A small robot figure stands on a column made of two half shells. This part lies on a half shell as a coloured overlay that suggests legs; one goes on the front and one on the back. Heights are from the column's foot.

- Half shell beneath: 54 mm wide and 20 mm deep at the foot, growing to 87 mm wide and 31 mm deep at 130 mm, with a smooth oval section.
- Four screws in the back shell must stay in reach: 17.5 mm each side of the middle, at heights 63 and 115 mm, in wells about 9 mm across.
- The foot's cover ends at height 0, and the chest begins at 174 mm.
- Load: knocks from shoes and hands. Nothing hangs on it.
- Indoors.
- 6,000 a year, with front and back alike.

Since it only dresses a shell that is already stiff, the overlay can be thin: 1.5 mm of ABS, bonded on with 0.1 mm left for the glue. It follows the column's outside from the foot upward and ends at the column's middle plane, so it leaves a two-part mould straight forward. Its sides lean by 1.5° for that.

An oval opening, 106 mm high and 54 mm wide, runs from height 19 to 125 mm. It shows the shell beneath as a shin and leaves all four screws free, so the column can be opened without breaking the bond. The top edge sweeps from 138 mm in the middle to about 167 mm at the sides, which draws the knees and stays below the chest. The outline is the same on both sides of the middle, so one mould serves front and back.

CAD program (CadQuery, mm):

```python
"""Knee cover. The column's foot, height 0 in the brief, lies at z = 163."""

import math
import cadquery as cq

SKIN = 1.5
COLUMN = [(163, 28.5, 22, 2.4), (187, 30.7, 23.5, 2.4), (224, 37, 27, 2.4), (265, 43.3, 31, 2.4), (293, 45, 32.5, 2.4), (310, 45, 32.5, 2.4), (328, 43.5, 31.5, 2.4), (336.8, 41.5, 30.5, 2.4)]
KNEE_TOP = [(0, 300.6), (11, 302.5), (24.6, 312.4), (35.5, 323.5), (48, 334)]
SHIN = [(0, 288), (14, 286.3), (23.7, 277), (26.8, 260), (23.2, 224.6), (17.6, 196), (11, 185), (0, 181.7)]
FRONT = cq.Plane(origin=(0, 0, 0), xDir=(0, 0, 1), normal=(0, -1, 0))  # rows run up, the shell faces the front


def slope(angle):
    return math.tan(math.radians(angle))


def across(points):
    """Half an outline, from the middle outward, with its mirror image."""
    return [(-x, y) for x, y in points[:0:-1]] + list(points)


def oval(points):
    """A closed smooth outline from its right half."""
    line = cq.Edge.makeSpline([cq.Vector(x, y, 0) for x, y in across(points)[1:]], periodic=True)
    return [(p.x, p.y) for p in line.positions([k / 24 for k in range(24)])]


def arch(x, half, high, power, lean=0.0, below=0.0):
    """Half a section across X: 2 x half wide at z = 0, leaning in from there for draft, and running on below. Power 2 is an ellipse, 3 is fuller."""
    turns = [k * math.pi / 400 for k in range(401)]
    rise = [abs(math.sin(t)) ** (2 / power) if 0 < k < 400 else 0 for k, t in enumerate(turns)]
    lean *= abs(high)
    fine = [cq.Vector(x, (half - lean * r) * math.copysign(abs(math.cos(t)) ** (2 / power), math.cos(t)), high * r) for t, r in zip(turns, rise)]
    run = [0]
    for a, b in zip(fine, fine[1:]):
        run.append(run[-1] + (b - a).Length)
    points = [fine[0]]
    for k in range(1, 12):
        s = run[-1] * k / 12
        i = sum(r <= s for r in run) - 1
        points.append(fine[i] + (fine[i + 1] - fine[i]) * ((s - run[i]) / (run[i + 1] - run[i])))
    points.append(fine[-1])
    ways = [cq.Vector(0, -lean, way * high).normalized() * (run[-1] / 12) for way in (1, -1)]
    marks = list(range(13))
    if below:
        points, marks = [points[0] - ways[0] * below, *points, points[-1] + ways[1] * below], [-below, *marks, 12 + below]
    return cq.Edge.makeSpline(points, tangents=ways, parameters=marks, scale=False)


def stations(rows, inset, past):
    """Rows at even steps on curves that never overshoot, moved inward by inset; open ends run on by past."""
    rate = lambda k, i: (rows[min(k + 1, len(rows) - 1)][i] - rows[max(k - 1, 0)][i]) / (rows[min(k + 1, len(rows) - 1)][0] - rows[max(k - 1, 0)][0])
    laid = [(r[0], *(r[i] - inset * math.hypot(1, rate(k, i)) for i in (1, 2)), r[3]) for k, r in enumerate(rows)]
    onward = lambda k, step: (laid[k][0] + step, *(laid[k][i] + step * rate(k, i) for i in (1, 2)), laid[k][3])
    laid = [onward(0, -past), *laid[1:-1], onward(len(rows) - 1, past)]
    steps = [math.hypot(b[0] - a[0], max(abs(b[1] - a[1]), abs(b[2] - a[2]))) for a, b in zip(laid, laid[1:])]
    rates = [[(v - u) / h for u, v in zip(a, b)] for a, b, h in zip(laid, laid[1:], steps)]
    slopes = [rates[0], *([2 * p * q / (p + q) if p * q > 0 else 0 for p, q in zip(a, b)] for a, b in zip(rates, rates[1:])), rates[-1]]
    out, count = [], 24
    for i in range(count):
        s, k = i * sum(steps) / (count - 1), 0
        while k < len(steps) - 1 and s > steps[k]:
            s, k = s - steps[k], k + 1
        t, h = s / steps[k], steps[k]
        out.append([(1 + 2 * t) * (1 - t) ** 2 * a + t * (1 - t) ** 2 * h * p + t * t * (3 - 2 * t) * b + t * t * (t - 1) * h * q for a, b, p, q in zip(laid[k], laid[k + 1], slopes[k], slopes[k + 1])])
    return out


def column(inset=0.0, past=0.0):
    """Half a sculpted body in front of y = 0. With past it is a room: it runs past the ends and the parting."""
    wires = []
    for x, half, high, power in stations(COLUMN, inset, past):
        top = arch(x, half, high, power, slope(1.5), 0.4 * bool(past))
        base = cq.Edge.makeLine(top.endPoint(), top.startPoint())
        wires.append(cq.Wire.assembleEdges([top, base]).moved(FRONT.location))
    return cq.Workplane(obj=cq.Solid.makeLoft(wires))


# All that lies between the knee's smooth line and a level above it
knee = (
    cq.Workplane("XZ")
    .workplane(offset=-5)
    .spline(across(KNEE_TOP))
    .lineTo(48, 350)
    .lineTo(-48, 350)
    .close()
    .extrude(55)
)
shin = (
    cq.Workplane("XZ")
    .workplane(offset=5)
    .spline(oval(SHIN), periodic=True, makeWire=True)
    .extrude(45)
)

result = column().cut(column(SKIN, 1)).cut(knee).cut(shin)
```
